From the side, nothing may reach the propellers of this 82 g toy quadcopter. Datum: rotor axis on the ground, +x toward the body.
- Propeller: tip radius 42.5 mm, blades between about z = 30 and 36.5.
- Pod: two lugs 8.5 mm out at ±120°, faces at z = 23.7. A 1.4 x 4 screw comes up through each, 1.1 mm of it in the lug.
- Arm: along +x at z = 17.2, 5.8 mm round, thinning to 5.0 at x = 15.6 and 4.7 at 12.5. A stop stands at x = 45.5, and ledges under the arm at z = 14.3, x = 40.2 to 42.2.
- A hollow foam bumper, 54.4 mm in radius, is glued round the outside up to z = 36.3; inside, it leaves room to a radius of 51 mm at z = 27.

Cases: a wall at 1 m/s (0.04 J), and 2 N up or down on the edge. Air must pass freely. Volume: 400,000 a year.

The ring has to be light, open to the air and stiff toward a wall. PA6 gives the toughness, and moulding allows a hoop only 0.6 mm thick. It is 10 mm high and stands 2.5 mm off the blade tips.

A flat rib inside the bumper stiffens it. The rib lies off centre, 4.9 mm wide opposite the arm and 2.5 mm beside it. With the 2.5 mm gap I still estimate that hoop and blades touch above 0.75 m/s, short of the 1 m/s asked. I therefore ask the propeller's designer to cut the blades back by 1.5 mm, to a tip radius of 41 mm. The gap grows to 4 mm and the speed with it, to 0.75 x 4 / 2.5 = 1.2 m/s; a hover then takes about 7% more rotor speed. The hoop needs no change for this, but it meets the wall case only with the shorter blades.

Two spokes, 1.8 mm wide, run under the blades to eyes on the lugs. If they were 3 mm deep, one alone would see about 20 MPa per newton, and 2 N would come near the limit of damp nylon. Upward, it would also bend the spoke far enough to reach the blades: near their tips it would rise about 8 mm, and the gap there is under 4 mm. The spokes are therefore deeper on their underside: 4 mm at the eye, and 5 mm from 12 mm out, clear of the lugs, which end at 10.6 mm. That cuts the rise to about 2 mm and the stress to about 11 MPa per newton, for 0.3 g more. 2 N then makes 22 MPa, and still has to be tested.

The third support is a collar on a tab. Its barbs leave a 5.0 mm throat, which drops over the arm's thin part. The collar then slides toward the body up to the stop, with the barbs under the ledges, so it never has to spread. The spokes' screws lock it there.

The model, in CadQuery:

```python
"""Guard ring."""

import math
import cadquery as cq

DRAFT = 1
LEAN = math.tan(math.radians(DRAFT))
PIN_DRAFT = 0.7  # of core pins
PIN_LEAN = math.tan(math.radians(PIN_DRAFT))
PLAY = 0.1
LEAD_IN = 0.3
SCREW_D = 1.4
SCREW_L = 4
PILOT_D = 1.15
TIP_ROOM = 0.6
BOSS_D = 3.4
HOOP_R, HOOP_WALL, HOOP_Z, HOOP_KNEE_Z, HOOP_TOP, HOOP_FLARE = 44.85, 0.6, 26, 31.8, 36, 1.4
RIB_Z, RIB_T, RIB_R, RIB_OFFSET, RIB_DRAFT = 27.2, 0.6, 49.2, 1.2, 1  # stiffens the hoop under the bumper, and is widest opposite the arm
SPOKE_ANGLES, SPOKE_W, SPOKE_H, SPOKE_Z, SPOKE_END_Z, SPOKE_PAD_D = (120, 240), 1.8, 5, 22.7, 24, 2.3  # deep enough to stay clear of the blades when the edge is pushed up
EYE_R, EYE_TOP, LUG_ROOM_R = 8.5, 28.2, 2.5  # the pod's lugs end 2.1 from the eyes' axes
TAB_TOP_W, TAB_FOOT_W, TAB_BLEND = 17, 12, 2.5
COLLAR_X, COLLAR_END, COLLAR_WALL = 40.3, 45.4, 0.8
BARB, BARB_L, BARB_H = 0.4, 1.8, 1  # at the collar's free end; they pass the arm at its thin neck and slide under the two ledges
BUMPER_R = 54.4
CUP_FLOOR_Z = 23.7
ARM_Z = 17.2
ARM_D = 5.8
LUG_SEAT_Z = 22.6
LEDGE_Z = ARM_Z - ARM_D / 2


def polar(radius, angle):
    return radius * math.cos(math.radians(angle)), radius * math.sin(math.radians(angle))


def both_sides(half):
    """An outline that is symmetric about x = 0, from its right half."""
    return [*half, *((-x, y) for x, y in reversed(half) if x)]


def arch(x, width, top, foot):
    """The round-backed section of a spoke, flat at its foot."""
    radius = width / 2
    spring_y, spring_z = polar(radius, DRAFT)
    spring_z += top - radius
    foot_y = spring_y + (spring_z - foot) * LEAN
    return (
        cq.Workplane("YZ", origin=(x, 0, 0))
        .polyline([(-spring_y, spring_z), (-foot_y, foot), (foot_y, foot), (spring_y, spring_z)])
        .threePointArc((0, top), (-spring_y, spring_z))
        .close()
        .val()
    )


def post(at, diameter, start, end):
    """A drafted round post that has this diameter at its free end."""
    return cq.Solid.makeCone(diameter / 2 + (end - start) * LEAN, diameter / 2, end - start, cq.Vector(*at, start))


def pilot(at, mouth, depth):
    """The cored hole of a thread-forming screw, with a lead-in; a negative depth runs down."""
    lead = math.copysign(LEAD_IN / 2, depth)
    return (
        cq.Workplane("XZ")
        .polyline([(0, mouth), (SCREW_D / 2, mouth), (PILOT_D / 2, mouth + lead), (PILOT_D / 2 - abs(depth) * PIN_LEAN, mouth + depth), (0, mouth + depth)])
        .close()
        .revolve(360, (0, 0, 0), (0, 1, 0))
        .translate((*at, 0))
    )


def pilot_depth(clamped, length=SCREW_L):
    return length - clamped + TIP_ROOM


def hoop_line(grow, foot):
    """The hoop's inner face as (r, z), from this height up, moved outward by grow."""
    knee_r, flare = HOOP_R + (HOOP_KNEE_Z - HOOP_Z) * LEAN, math.atan2(HOOP_FLARE, HOOP_TOP - HOOP_KNEE_Z)
    return [(HOOP_R + (foot - HOOP_Z) * LEAN + grow, foot), (knee_r + grow, HOOP_KNEE_Z - grow * math.tan(flare / 2)), (knee_r + HOOP_FLARE + grow / math.cos(flare), HOOP_TOP)]


def spoke_foot(radius):
    """The height of a spoke's underside, which rises from the eye to the hoop."""
    return SPOKE_Z + (SPOKE_END_Z - SPOKE_Z) * (radius - EYE_R) / (HOOP_R + HOOP_WALL / 2 - EYE_R)


def collar_bore(x, barb):
    """The opening of the collar: round over the arm, then two legs, each with a square barb that reaches so far in and a lead-in."""
    side, barb_z = ARM_D / 2 + PLAY / 2, LEDGE_Z - PLAY
    throat = ARM_D / 2 - barb if barb else side
    hook = [(throat, barb_z), (throat, barb_z - LEAD_IN)] if barb else []
    right = [(side, ARM_Z), (side, barb_z), *hook, (side + PLAY, barb_z - BARB_H - LEAD_IN)]
    return (
        cq.Workplane("YZ", origin=(x, 0, 0))
        .polyline(both_sides(right))
        .threePointArc((0, ARM_Z + side), right[0])
        .close()
    )


def collar_room():
    barbed = collar_bore(COLLAR_X, BARB).extrude(BARB_L)
    return barbed.union(collar_bore(COLLAR_X + BARB_L, 0).extrude(BUMPER_R - COLLAR_X))


def hoop_rib():
    """A flat ring whose centre lies off the hoop's, away from the arm."""
    root_r = HOOP_R - RIB_OFFSET
    rise = (RIB_R - root_r) * math.tan(math.radians(RIB_DRAFT))
    section = [(root_r, RIB_Z), (RIB_R, RIB_Z), (RIB_R, RIB_Z + RIB_T), (root_r, RIB_Z + RIB_T + rise)]
    return (
        cq.Workplane("XZ")
        .polyline([(r - RIB_OFFSET, z) for r, z in section])
        .close()
        .revolve(360, (-RIB_OFFSET, 0, 0), (-RIB_OFFSET, 1, 0))
        .cut(cq.Workplane("XY").circle(HOOP_R + HOOP_WALL / 2).extrude(HOOP_TOP))
    )


def make_guard_ring():
    wall = hoop_line(0, ARM_Z) + hoop_line(HOOP_WALL, ARM_Z)[::-1]
    section = cq.Sketch().polygon(wall + wall[:1]).vertices(">X").chamfer(HOOP_WALL / 2)
    ring = cq.Workplane("XZ").placeSketch(section).revolve(360, (0, 0, 0), (0, 1, 0))

    # below the hoop only the tab over the arm stays
    around_tab = both_sides([(BUMPER_R, 0), (BUMPER_R, HOOP_Z), (TAB_TOP_W / 2, HOOP_Z), (TAB_FOOT_W / 2, ARM_Z - 1)])
    relief = (
        cq.Sketch()
        .polygon(around_tab + around_tab[:1])
        .vertices(">Y and (not <X) and (not >X)")
        .fillet(TAB_BLEND)
    )
    ring = ring.cut(cq.Workplane("YZ").placeSketch(relief).extrude(BUMPER_R))
    ring = ring.cut(
        cq.Workplane("XY", origin=(-BUMPER_R, 0, 0)).box(BUMPER_R, 2 * BUMPER_R, HOOP_Z, centered=(False, True, False))
    )
    ring = ring.union(hoop_rib())

    # collar that hooks round the arm
    collar_r = ARM_D / 2 + PLAY / 2 + COLLAR_WALL
    right = [(collar_r, ARM_Z), (collar_r - PLAY, LEDGE_Z - BARB_H)]
    collar = (
        cq.Workplane("YZ", origin=(COLLAR_X, 0, 0))
        .polyline(both_sides(right))
        .threePointArc((0, ARM_Z + collar_r), right[0])
        .close()
        .extrude(COLLAR_END - COLLAR_X)
    )
    ring = ring.union(collar).cut(collar_room())

    # two spokes, each with an eye that is screwed to the pod from below
    for angle in SPOKE_ANGLES:
        eye, waist_z = polar(EYE_R, angle), CUP_FLOOR_Z + PLAY
        room_h = waist_z - SPOKE_Z
        spoke = cq.Solid.makeLoft([arch(r, SPOKE_W, spoke_foot(r) + SPOKE_H, spoke_foot(r)) for r in (EYE_R, HOOP_R + HOOP_WALL / 2)])
        ring = ring.union(cq.Workplane(obj=spoke).rotate((0, 0, 0), (0, 0, 1), angle))
        # over the lug the spoke's underside is cut back to the lug's face, with a slope beyond it
        ring = ring.cut(
            cq.Workplane(obj=cq.Solid.makeCone(LUG_ROOM_R + room_h, LUG_ROOM_R, room_h, cq.Vector(*eye, CUP_FLOOR_Z - room_h)))
        )
        pad = post(polar(HOOP_R + HOOP_WALL - SPOKE_PAD_D / 2 - PLAY, angle), SPOKE_PAD_D, SPOKE_END_Z + PLAY, SPOKE_END_Z + SPOKE_H + LEAD_IN)
        boss = cq.Solid.makeCone(BOSS_D / 2, BOSS_D / 2 - LEAD_IN, EYE_TOP - waist_z, cq.Vector(*eye, waist_z))
        waist = cq.Solid.makeCylinder(BOSS_D / 2, waist_z - CUP_FLOOR_Z, cq.Vector(*eye, CUP_FLOOR_Z))
        for solid in (pad, boss, waist):
            ring = ring.union(cq.Workplane(obj=solid))
        ring = ring.cut(pilot(eye, CUP_FLOOR_Z, pilot_depth(CUP_FLOOR_Z - LUG_SEAT_Z)))
    return ring


result = make_guard_ring()
```
